A fitter draws a 64 kg battery drawer out of a tug by two grips on its back wall. Please design the grip.

The back wall is 3 mm steel, 220 wide, and runs from 134 to 274 above the floor; it will be pierced to suit you. One grip goes at each side, 95 from the centre line. The vehicle's rear cover leans over them when it is on: its inner face is 86 mm from the wall at a height of 150, and only 37 mm at 270. The grip must stay clear of it.

The drawer takes up to 160 N to move. Assume that one hand may pull it all, and that the hand wears a work glove. The drawer is powder coated as a whole. 240 grips a year.

A gloved hand needs a round bar, room for the fingers and no edges. I bend a bow from 10 mm round S235, with its legs 110 mm apart. That leaves 100 mm between them for the hand and 29 mm behind the bar for the fingers.

The bow stands upright, which fits a wall 140 high and gives both hands a natural pull. Its middle is 208 above the floor, so the wall needs two 10.3 mm holes for each grip, at heights of 153 and 263. Its bar's centre is 34 mm out from the wall, and bends of radius 15 draw its upper corner in, where the cover comes close; about 5 mm stay free there.

If one grip takes all 160 N at mid-span, and the bar is treated as simply supported, the stress is 160 × 110 / 4 over 98 mm³, or 45 MPa. The ends pass 3 mm into the wall and finish flush with its inner face, so they are welded without touching the batteries' side. Two bends in one plane need no special tool.

The model, in CadQuery:

```python
"""Tray handle. A bow of round bar, whose ends are welded into the drawer's back wall; z = 0 is that wall's outer face, and x points up it from the middle of the grip."""

import cadquery as cq

TRAY_T = 3
HANDLE_D = 10
HANDLE_L = 110
HANDLE_OUT = 34
HANDLE_R = 15

half = HANDLE_L / 2
bow = (
    cq.Workplane("XZ")
    .moveTo(-half, -TRAY_T)
    .lineTo(-half, HANDLE_OUT - HANDLE_R)
    .tangentArcPoint((HANDLE_R, HANDLE_R))
    .lineTo(half - HANDLE_R, HANDLE_OUT)
    .tangentArcPoint((HANDLE_R, -HANDLE_R))
    .lineTo(half, -TRAY_T)
)
handle = (
    cq.Workplane("XY", origin=(-half, 0, -TRAY_T))
    .circle(HANDLE_D / 2)
    .sweep(bow)
)

result = handle
```
